- Inner face of the hinged lid over a scent pod; it covers the lid's magnets and lets air spread from the pod.
- Datum: centre of the lid's round underside, z 0 at that underside, z up into the lid, hinge toward +y.
- Lid: radius 30.4 mm at the underside, hinge knuckle from y 24.3, at least 3.2 mm thick ahead of it. A bed will be cut to suit.
- Magnets: two 3 × 2 mm at (±7.9, −25.8), one 6 × 2 mm at (25.7, 0), each starting at z 0.8.
- Shut, the lid rests on two 5.2 mm pips under the small magnets, 1.2 mm above the deck.
- Pod: 37 mm across, top 0.8 mm above the deck; 20 L/min leaves it upward and flows outward.
- Catch pull 1.9 N in all. Scented air. One per robot, 10 a year.

With a flat lid, air from the pod would have only 1.2 − 0.8 = 0.4 mm to escape through: π × 37 × 0.4 = 46 mm². I therefore make the liner a ring, 1.5 mm thick, with a 44 mm opening that tapers slightly inward. Over the pod the gap grows to 1.9 mm and the area to about 220 mm². The ring's inner edge then sets the limit, π × 44 × 1.2 = 166 mm².

The outside is 59.2 mm across and cut straight at y 24.1, short of the knuckle. Three blind pockets, 3.3 and 6.3 mm wide, leave 0.8 mm of skin under the magnets. That skin hides them, sets their distance and lands on the pips. The other part of each magnet stands up into the lid.

Ten small rings with blind pockets suit sintered PA12, painted on the open side. Glue in the lid's bed holds the ring.

CAD program (CadQuery, mm):

```python
"""Lid liner. The lid's inner skin: it hides the magnets and rims the recess over the pod."""

import math
import cadquery as cq

FAR = 400  # length of a cut that goes right through
CUP_Y = 8
MAGNET_R = 25.7
MAGNET_T = 2
MAGNET_SKIN = 0.8
CATCH_POCKET = 3.3
SENSOR_D = 6
CATCH_R = 27
CATCH_ANGLE = 17
HINGE_Y = 39.5
LID_CENTRE = CUP_Y - HINGE_Y
LINER_R, LINER_T, RECESS_R = 29.6, 1.5, 22
KNUCKLE_ROOT = -7.2


def sin(degrees):
    return math.sin(math.radians(degrees))


def cos(degrees):
    return math.cos(math.radians(degrees))


def polar(radius, degrees, x=0, y=0):
    return x + radius * cos(degrees), y + radius * sin(degrees)


CATCHES = [polar(CATCH_R, 270 + side * CATCH_ANGLE) for side in (1, -1)]
LID_MAGNETS = [*((place, CATCH_POCKET) for place in CATCHES), ((MAGNET_R, 0), SENSOR_D + 0.3)]  # place from the lid's centre, pocket

liner = (
    cq.Workplane("XY")
    .circle(LINER_R)
    .extrude(LINER_T)
    .cut(
        cq.Workplane("XY", origin=(0, KNUCKLE_ROOT - LID_CENTRE - 0.2, 0))
        .box(FAR, FAR, FAR, centered=(True, False, True))
    )
    .cut(cq.Workplane(obj=cq.Solid.makeCone(RECESS_R, RECESS_R - 0.8, LINER_T)))
)
for place, pocket in LID_MAGNETS:
    liner = liner.cut(
        cq.Workplane("XY", origin=(*place, MAGNET_SKIN)).circle(pocket / 2).extrude(MAGNET_T)
    )

result = liner
```
